This sleeve hands a press screw's thrust to a force-measuring ring: 10 kN rearward at most, on top of 13 kN of preload. Distances run rearward from the ring's front face, on the common axis. The ring is 74 mm outside, 62.2 inside and 12 thick, and rests through a seat ring on a wall with a 62 mm hole, from 14.5 to 22. Behind the wall a disc spring ends at 28, where an M60 x 1.5 nut, 9 long, must load it against the sleeve. Two angular-contact bearings, 52 mm outside, fill the space from -2 to 28, clamped from the front by an M55 x 1 ring nut, 7 long. A 38 mm shaft nut turns behind them; its radial M5 locking screw, at 33, must be reached with a key before the M60 nut goes on. The sleeve must be held from turning while the preload is set. Make 400 a year.

Thrust enters at the rear of the bearings and leaves at the front of the force ring, so the sleeve works in tension. I turn it from 42CrMo4 tube and grind the bearing seat and the face on the force ring.

A 74 mm rim, 9 mm thick, covers the ring's whole face. The body is 61.97 mm outside, to slide in the wall, and 52 mm inside. An inner lip of 46 mm bore and 8 mm length backs the bearings and still clears the shaft nut.

The weakest place is the relief behind the M60 thread, 57.6 mm outside over the 52 mm bore. With 13 kN of preload and 10 kN of thrust, 482 mm2 carry 48 MPa besides the ring nut's clamping; steel takes that easily.

Two slots across the rear end, 6 mm wide and 6 deep, do two jobs. The key reaches the locking screw through one, and a tube spanner holds the carrier by both while the preload nut is tightened.

The model, in build123d:

```python
"""Bearing carrier. z runs forward from its rear end, which lies 36 mm behind the force ring's front face."""

from build123d import *

EDGE = 0.5  # usual chamfer and lead-in
SEAT_PLAY = 0.03
RELIEF = 3  # width of a thread relief
MID_L = 50
BODY_L = 266
FLANGE_T = 14
THRUST = (25, 52, 15)  # 7205 B
SENSOR_D = 74
SENSOR_T = 12
SEAT_T = 2.5  # hardened and ground rings keep the quartz ring and the spring off the aluminium
SPRING_H = 3.5
WALL_Z = 20
WALL_T = 7.5
CARRIER_D, CARRIER_THREAD, CARRIER_THREAD_L, CARRIER_RIM_T = 62, 60, 7, 9  # M60 x 1.5
CARRIER_LIP_D, CARRIER_LIP_T = 46, 8
CARRIER_SLOT_W, CARRIER_SLOT_L = 6, 6
RING_THREAD = 55
RING_L = 7
RING_NOSE_L = 2
X_FLANGE = -FLANGE_T
X_BODY = X_FLANGE - BODY_L
X_MID = X_BODY - MID_L
X_PORTS = X_MID + WALL_Z
X_SENSOR = X_PORTS + WALL_T + SEAT_T
X_SPRING = X_PORTS - SEAT_T - SPRING_H
X_CARRIER = X_SPRING - CARRIER_THREAD_L - 1
CARRIER_FACE = X_SENSOR + SENSOR_T - X_CARRIER
CARRIER_L = CARRIER_FACE + CARRIER_RIM_T
CARRIER_OUTSIDE = [(CARRIER_THREAD, 0, CARRIER_THREAD_L + RELIEF, 1.2), (CARRIER_D - SEAT_PLAY, CARRIER_THREAD_L + RELIEF, CARRIER_FACE), (SENSOR_D, CARRIER_FACE, CARRIER_L)]
CARRIER_INSIDE = [(CARRIER_LIP_D, 0, CARRIER_LIP_T), (THRUST[1], CARRIER_LIP_T, CARRIER_L - RING_L), (RING_THREAD, CARRIER_L - RING_L, CARRIER_L, 0.3)]
CARRIER_RELIEFS = [(CARRIER_THREAD - 2.4, CARRIER_THREAD_L, CARRIER_THREAD_L + RELIEF), (RING_THREAD + 0.4, CARRIER_L - RING_L, CARRIER_L - RING_L + RING_NOSE_L)]


def contour(steps, inside=False):
    """The (diameter, z) corners of a stepped shaft or bore, with a chamfer on each corner that stands out."""
    way, points = 1 if inside else -1, []
    for k, (d, start, end, *given) in enumerate(steps):
        rear, front = given[0] if given and isinstance(given[0], tuple) else (given or [EDGE]) * 2
        rear *= k == 0 or way * (steps[k - 1][0] - d) > 0
        front *= k == len(steps) - 1 or way * (steps[k + 1][0] - d) > 0
        points += [(d + 2 * way * rear, start), (d, start + rear)] if rear else [(d, start)]
        points += [(d, end - front), (d + 2 * way * front, end)] if front else [(d, end)]
    return points


def half(points, to_axis=True):
    """Half of a round shape's section, on the XZ plane, from its (diameter, z) corners."""
    points = [(0, points[0][1]), *points, (0, points[-1][1])] if to_axis else points
    return Plane.XZ * Face(Wire.make_polygon([(d / 2, z) for d, z in points]))


def shaft(steps):
    return half(contour(steps))


def bore(steps):
    return half(contour(steps, inside=True))


def band(d0, d1, start, end):
    """The section of a ring or groove between two diameters."""
    return half([(d0, start), (d1, start), (d1, end), (d0, end)], to_axis=False)


with BuildPart() as carrier:
    revolve(shaft(CARRIER_OUTSIDE), Axis.Z)
    revolve(bore(CARRIER_INSIDE), Axis.Z, mode=Mode.SUBTRACT)
    revolve(band(CARRIER_THREAD + 1, *CARRIER_RELIEFS[0]), Axis.Z, mode=Mode.SUBTRACT)
    revolve(band(THRUST[1], *CARRIER_RELIEFS[1]), Axis.Z, mode=Mode.SUBTRACT)
    # The key reaches the shaft nut's lock through these slots, and a tube spanner holds the carrier by them while the preload nut is tightened
    Box(2 * CARRIER_D, CARRIER_SLOT_W, 2 * CARRIER_SLOT_L, mode=Mode.SUBTRACT)

result = carrier.part
```
